Between the Y guides of a wafer prober and the lift that carries its chuck, one part moves at 50 mm/s and bears 141 N from its drive screw and 240 N from the lift; 150 a year, at 18–28 °C. With x and y from the chuck's axis and z from the guide blocks' tops, it lies on four blocks, 32×42 mm with M3 threads 25×20 mm apart and 4 deep, at (±32,−3) and (±32,49), and holds the drive nut's bracket below by M4 at (±9,26). On top stand hollow jacks with 6.8 mm feet at (−41,−3), (41,−3) and (−41,69), z 9, held by M4 screws; the lift's nut, flange 20×3 mm, sits at (0,46), z 5, on M2.5 at y 38.5 and 53.5, and its 6 mm screw comes down through it to z 0, the spindle's 24 mm end dips to z 11 and its screw head to 8.25, and a sensor at (−1,80), (7,80) and a board at (±44,95) take M3.

A flat plate of 100 x 128 x 10 mm does this job. It is milled from 6061-T6 in two set-ups and anodised. Along its left edge a strip 2 mm wide reaches 2.5 mm down and bears on the sides of the left guide blocks, which sets the direction; the right blocks follow.

The 10 mm leave 5 mm under the lift nut's seat. The lift's 240 N on about 270 mm² of flange is only 0.9 N/mm².

The block screws' heads are sunk 3.2 mm. With 6.8 mm left under them, M3 x 10 screws reach 3.2 mm into the 4 mm threads and don't strike bottom.

Each jack stands in a 7 mm bore 1 mm deep, which keeps its foot in place while it is turned. Under the spindle a recess 26.5 mm wide and 4 mm deep is needed, because the screw head there dips 1.75 mm below the plate's top.

The model, in build123d:

```python
"""Y carriage. Here z counts from the machine's floor; the guide blocks' tops lie at z = 88."""

from math import cos, radians, sin
from build123d import *

def grid(us, vs):
    return [(u, v) for u in us for v in vs]


def polar(radius, *angles, about=(0, 0)):
    return [(about[0] + radius * cos(radians(a)), about[1] + radius * sin(radians(a))) for a in angles]


CLEAR = {2.5: 2.9, 3: 3.4, 4: 4.5, 5: 5.5, 6: 6.6, 8: 9}
COUNTERBORE = {2.5: 5, 3: 6, 4: 8, 5: 10, 6: 11, 8: 15}
GUIDE_H = 16
BLOCK_W = 32
BLOCK_HOLES = grid((-10, 10), (-12.5, 12.5))
Y_BLOCK_GRIP = 6.8
Y_RAILS = (-32, 32)
Y_RAIL_Z = 72
Y_BLOCKS = (-3, 49)
DATUM_H = 2.5  # how far the strip that the left guide blocks bear on reaches down
CARRIAGE_HALF = 50
Y_CARRIAGE_Y, Y_CARRIAGE_Z = (-28, 100), (Y_RAIL_Z + GUIDE_H, 98)
Y_NUT = 26
Y_NUT_SCREWS = grid((-9, 9), (Y_NUT,))
SENSOR_HOLES = grid((8, 16), (0,))
Z_JUNCTION_BOARD = ((-48, 48, -6, 10), grid((-44, 44), (0,)))
Z_JUNCTION_Y = 95
SPINDLE_CAP = (24, 2)
Z_JACKS = [(-41, -3), (41, -3), (-41, 69)]
Z_JACK_FOOT = (6.8, Y_CARRIAGE_Z[1] - 1)
Z_SCREW_AT = (0, 46)
Z_SENSOR = (-9, 80)
Z_NUT, Z_NUT_SEAT, Z_NUT_SCREWS = (10, 20, 3, 10), 93, polar(7.5, 90, 270, about=Z_SCREW_AT)  # body, flange, its thickness, and length; in the Y carriage


def across(axis, at):
    return {"z": Plane.XY.offset(at), "x": Plane.YZ.offset(at), "y": Plane.XZ.offset(-at)}[axis]


def pull(sketch, start, end, axis="z", mode=Mode.ADD, frame=Location()):
    """Extrudes a sketch from start to end along an axis of the frame."""
    plane = Plane(frame * across(axis, start).location)
    extrude(plane.from_local_coords(sketch), end - start, dir=plane.z_dir * (-1 if axis == "y" else 1), mode=mode)


def prism(points, start, end, axis="z", mode=Mode.ADD, frame=Location(), r=0):
    with BuildSketch() as outline:
        Polygon(*points, align=None)
        if r:
            fillet(outline.vertices(), r)
    pull(outline.sketch, start, end, axis, mode, frame)


def corners(u0, u1, v0, v1):
    return [(u0, v0), (u1, v0), (u1, v1), (u0, v1)]


def slab(x0, x1, y0, y1, z0, z1, mode=Mode.ADD, frame=Location(), r=0):
    prism(corners(x0, x1, y0, y1), z0, z1, "z", mode, frame, r)


def pocket(*sizes, frame=Location(), r=0):
    slab(*sizes, Mode.SUBTRACT, frame, r)


def rods(points, d, start, end, axis="z", mode=Mode.ADD, frame=Location()):
    with BuildSketch() as circles:
        with Locations(*points):
            Circle(d / 2)
    pull(circles.sketch, start, end, axis, mode, frame)


def bores(points, d, start, end, axis="z", frame=Location()):
    rods(points, d, start, end, axis, Mode.SUBTRACT, frame)


def counterbores(points, d, top, seat, bottom, axis="z"):
    bores(points, COUNTERBORE[d], top, seat, axis)
    bores(points, CLEAR[d], seat, bottom, axis)


def shifted(points, *offsets):
    return [(u + du, v + dv) for du, dv in offsets for u, v in points]


ORIGIN = [(0, 0)]
Y_BLOCK_SCREWS = shifted([(v, u) for u, v in BLOCK_HOLES], *grid(Y_RAILS, Y_BLOCKS))

bottom, top = Y_CARRIAGE_Z
with BuildPart() as carriage:
    slab(-CARRIAGE_HALF, CARRIAGE_HALF, *Y_CARRIAGE_Y, bottom - DATUM_H, top, r=1)
    pocket(Y_RAILS[0] - BLOCK_W / 2, CARRIAGE_HALF, *Y_CARRIAGE_Y, bottom - DATUM_H, bottom)
    bores(ORIGIN, SPINDLE_CAP[0] + 2.5, top - 4, top)
    counterbores(Y_BLOCK_SCREWS, 3, top, bottom + Y_BLOCK_GRIP, bottom)
    counterbores(Y_NUT_SCREWS, 4, top, bottom + 5.5, bottom)
    bores(Z_JACKS, Z_JACK_FOOT[0] + 0.2, Z_JACK_FOOT[1], top)
    bores(Z_JACKS, 4, bottom, top)
    bores([Z_SCREW_AT], Z_NUT[1] + 1, Z_NUT_SEAT, top)
    bores([Z_SCREW_AT], CLEAR[6], bottom, top)
    bores(Z_NUT_SCREWS, 2.5, bottom, top)
    bores(shifted(SENSOR_HOLES, Z_SENSOR) + shifted(Z_JUNCTION_BOARD[1], (0, Z_JUNCTION_Y)), 3, bottom, top)

result = carriage.part
```
